A horizontal link holds a moving theatre floor against fore-and-aft forces. Its floor end needs two identical side plates, one each side of the rod end, 45 mm apart inside. Put the origin on the 35 mm pin, with +x along the link and +z up. The steel to weld to has its underside at z = 160: two 90 mm wide cross chords, centred at x = −190 and x = 665, and a beam filling the space between them. The link pushes and pulls with 56 kN on the pair. The rod end's eye is 82 mm across. From x = 82 the link carries a nut, 55 mm across flats, and from x = 100 it is a 75 mm round tube with its end plug. Both are wider than the gap, and the link swings a few degrees. A keeper for the pin needs two M8 threads at x = ±25, z = 29. Two plates a year.

Each plate takes 28 kN, 160 mm below its weld, which makes 4.5 kN m of tilting moment. A short lug would pry at one spot of the beam. I run the plate 900 mm, from under one chord to under the other, so a couple of about 5 kN at its ends balances the moment.

It is cut from 15 mm S355. Pin bearing is 28,000/(35 × 15) = 53 MPa. The nose reaches 55 mm from the pin; across the hole, counting only 55 mm above and below the pin's axis, (110 − 35) × 15 mm² gives 25 MPa.

Ahead of the nose the lower edge starts 55 mm above the pin's axis and climbs to 130 mm, which keeps it clear of the swinging tube. The M8 holes are tapped in the flat plate. The 35 mm hole is bored through both plates together after they are welded to a web, so the pin's holes line up.

CAD program (FreeCAD, mm):

```python
"""Cross hanger. It runs under the whole thrust beam, from chord to chord.

Drawn flat, with the pin at the origin: Y here is the brief's z, and Z is the plate's thickness.
"""

import FreeCAD as App
import Part
from FreeCAD import Vector

TRUSS_WIDTH = 90
HALF = TRUSS_WIDTH / 2
MEDIUM = 15
CENTRE_Z = 320  # height of the pin, from the same level as CHORD_BOTTOM
MID_X = 490
FRONT_X = 1345
CHORD_BOTTOM = 480
HANGER_REACH = 190
PIN_D = 35
LUG_R = 55
KEEPER_BOLTS = (50, 29)


def profile(points, thickness, holes=None, rounds=None):
    """A plate of any outline; rounds: {radius: corners}."""
    corners = [Vector(x, y, -thickness / 2) for x, y in points]
    outline = Part.makePolygon(corners + corners[:1])
    part = Part.Face(outline).extrude(Vector(0, 0, thickness))
    for radius, places in (rounds or {}).items():
        middles = [Vector(x, y, 0) for x, y in places]
        edges = [e for e in part.Edges if any(e.CenterOfMass.distanceToPoint(m) < 0.001 for m in middles)]
        part = part.makeFillet(radius, edges)
    for diameter, places in (holes or {}).items():
        for x, y in places:
            part = part.cut(Part.makeCylinder(diameter / 2, thickness + 2, Vector(x, y, -thickness / 2 - 1)))
    return part


KEEPER_HOLES = [(side * KEEPER_BOLTS[0] / 2, KEEPER_BOLTS[1]) for side in (-1, 1)]
NOSE = [(LUG_R, -LUG_R), (LUG_R, LUG_R)]

top, back = CHORD_BOTTOM - CENTRE_Z, -HANGER_REACH - HALF / 2
front = back + FRONT_X - MID_X + HALF
outline = [NOSE[0], (LUG_R, LUG_R), (front, top - 30), (front, top), (back, top), (back, top - 25), (-LUG_R, -LUG_R)]

result = profile(outline, MEDIUM, {PIN_D: [(0, 0)], 8: KEEPER_HOLES}, {30: NOSE + outline[-1:]})
Part.show(result)
```
